Electronics at each end of a cargo drone stand on a tray that sticks out from the frame. It is screwed up against a flat underside with M4 threads 62 mm to each side of the centre line, in two rows 44 mm apart. Measured outward from the first row:
- two circuit modules stand on top, centred at 102 mm and 56 mm to each side, each on four soft mounts with M3 studs in a 90 × 50 mm pattern;
- a unit of up to 70 g hangs below at 92 mm and a 95 g camera at 168 mm, each by two M3 screws 36 mm apart.

The camera's cable goes up through the tray, and others pass near the outer end. The cover leaves 145 mm to each side at 140 mm, narrowing to 95 mm at 190 mm. Rotor blades shake the frame at up to 83 Hz. One tray must serve both ends; 4000 a year.

The tray is a shelf held at one end, so its own ringing decides the thickness. It reaches 138 mm past the outer screws. With the camera near its tip, a 4 mm sheet should ring at about 120 Hz; 3 mm would come out near 84 Hz, right on the blades' beat. The estimate still needs a shake test.

At 4 mm, the M3 threads for the eight soft mounts can be tapped straight into the sheet, with no nuts or inserts. 5052-H32 is light and resists corrosion, and a flat shape can be laser cut without tooling; the small holes are then drilled, and the edges of the cable holes are milled round from both sides.

The outline is 148 mm wide at the frame, 218 mm under the modules and 120 mm at the tip, inside the cover. A 13 mm hole passes the camera's cable and two 22 mm holes the others. Sharp edges would chafe the cables as the frame shakes, so both edges of these three holes are rounded by 1 mm. The cables' designer is asked for a shrink sleeve, 30 mm long, on each cable or bundle where it passes. Two 44 mm and two 36 mm openings are cut as well.

The part in CadQuery (millimetres):

```python
"""Avionics tray. y runs outward, with the first row of frame screws at y = 300; the underside is at z = 0, and the top lies against the frame."""

import cadquery as cq

SIDES = (1, -1)
QUARTERS = [(1, -1), (-1, -1), (-1, 1), (1, 1)]  # the signs of x and y at four corners


def corners(x, y):
    return [(sx * x, sy * y) for sx, sy in QUARTERS]


def both_sides(points):
    return [(side * x, y) for x, y in points for side in SIDES]


TRAY_SCREWS = both_sides([(62, 300), (62, 344)])
TRAY_T, TRAY_HALF, TRAY_BACK, TRAY_FRONT, TRAY_WING = 4, 109, 288, 482, (368, 436)  # it rings well above the blades' beat
MODULE_X = 56
MODULE_Y = 402
MODULE_SCREWS = corners(45, 25)
CAMERA_Y = 468
CAMERA_SCREWS = both_sides([(18, 0)])
STEREO_Y = 392

MODULE_POSTS = [(side * MODULE_X + x, MODULE_Y + y) for side in SIDES for x, y in MODULE_SCREWS]
CABLE_HOLES = [(13, [(0, CAMERA_Y)]), (22, both_sides([(52, 453)]))]
CABLE_EDGE_R = 1  # a sharp edge would chafe the cables
TRAY_HOLES = CABLE_HOLES + [(44, both_sides([(MODULE_X + 8, MODULE_Y)])), (36, both_sides([(24, 316)]))]
TRAY_BORES = [
    (4.5, TRAY_SCREWS),
    (3, MODULE_POSTS),
    (3.4, [(x, y) for x, _ in CAMERA_SCREWS for y in (CAMERA_Y, STEREO_Y)]),
]


def tray_outline():
    y0, y1 = TRAY_WING
    right = [(74, TRAY_BACK), (74, y0 - 14), (TRAY_HALF, y0), (TRAY_HALF, y1), (60, TRAY_FRONT)]
    return right + [(-x, y) for x, y in reversed(right)]


tray = (
    cq.Workplane("XY")
    .polyline(tray_outline())
    .close()
    .extrude(TRAY_T)
    .edges("|Z and (not >Y)")
    .fillet(6)
    .edges("|Z")
    .edges(">Y")
    .fillet(8)
    .faces(">Z")
    .workplane(origin=(0, 0, 0))
)

for d, points in TRAY_HOLES:
    tray = tray.pushPoints(points).hole(d)

cable_ds = [d for d, _ in CABLE_HOLES]
tray = (
    tray.edges("%CIRCLE")
    .filter(lambda edge: round(2 * edge.radius(), 3) in cable_ds)
    .fillet(CABLE_EDGE_R)
)

for d, points in TRAY_BORES:
    tray = tray.pushPoints(points).hole(d)

result = tray
```
